A mast on the moving head holds up the chip-extraction hose. At its top two hoses meet, one from the cutter and one from the workshop's extractor, and they need a joint that is fixed to the mast.

Measure from the underside of the mast's roof, square to it.
- Roof: steel plate 6 mm thick, sloping at 45°, with a 75.4 mm hole.
- Hoses: 75 mm inside, one from each side, each held by a band clamp. The lower hose's cuff is 35 mm long.

The lower hose sways with the head and pulls with up to 50 N. Aluminium chips and dust fly through, so nothing should catch them. Yearly quantity: 20.

One straight tube through the roof joins both hoses, and leaves chips nothing to catch on but its own 2 mm edge. Its outside is 75 mm, the hoses' own size, and it slips into the 75.4 mm hole, where it is welded all round.

The wall is 2 mm. That leaves a 71 mm bore, 90% of the hose's area, and is still thick enough to weld to 6 mm plate and to stay round under a band clamp. A pull of 50 N is nothing to it.

Below the roof 45 mm stand out: 35 mm for the cuff and 10 mm free for the weld. Above the plate there are 69 mm for the extractor's hose. I saw it from S235 tube, 120 mm long, and tumble it, so that the ends don't cut the cuffs. Paint comes after welding, with the last 35 mm of each end masked. Flying chips charge the hoses, and a spark can light aluminium dust, so both hoses must be antistatic ones with a wire, whose bared end is clamped against the bare steel. Before use, a meter must show that the spigot has contact with the machine's earth; if it hasn't, the mast needs an earth lead.

CAD program (FreeCAD, mm):

```python
"""Hose spigot."""

import FreeCAD as App
import Part
from FreeCAD import Vector

HOSE_D = 75
HOSE_WALL = 2
HOSE_SPIGOT_UNDER = 45
HOSE_SPIGOT_OVER = 75


def rod(d, z0, z1):
    return Part.makeCylinder(d / 2, z1 - z0, Vector(0, 0, z0))


spigot = rod(HOSE_D, -HOSE_SPIGOT_UNDER, HOSE_SPIGOT_OVER)  # takes a 75 extraction hose at each end
spigot = spigot.cut(rod(HOSE_D - 2 * HOSE_WALL, -HOSE_SPIGOT_UNDER - 1, HOSE_SPIGOT_OVER + 1))

result = spigot
Part.show(result)
```
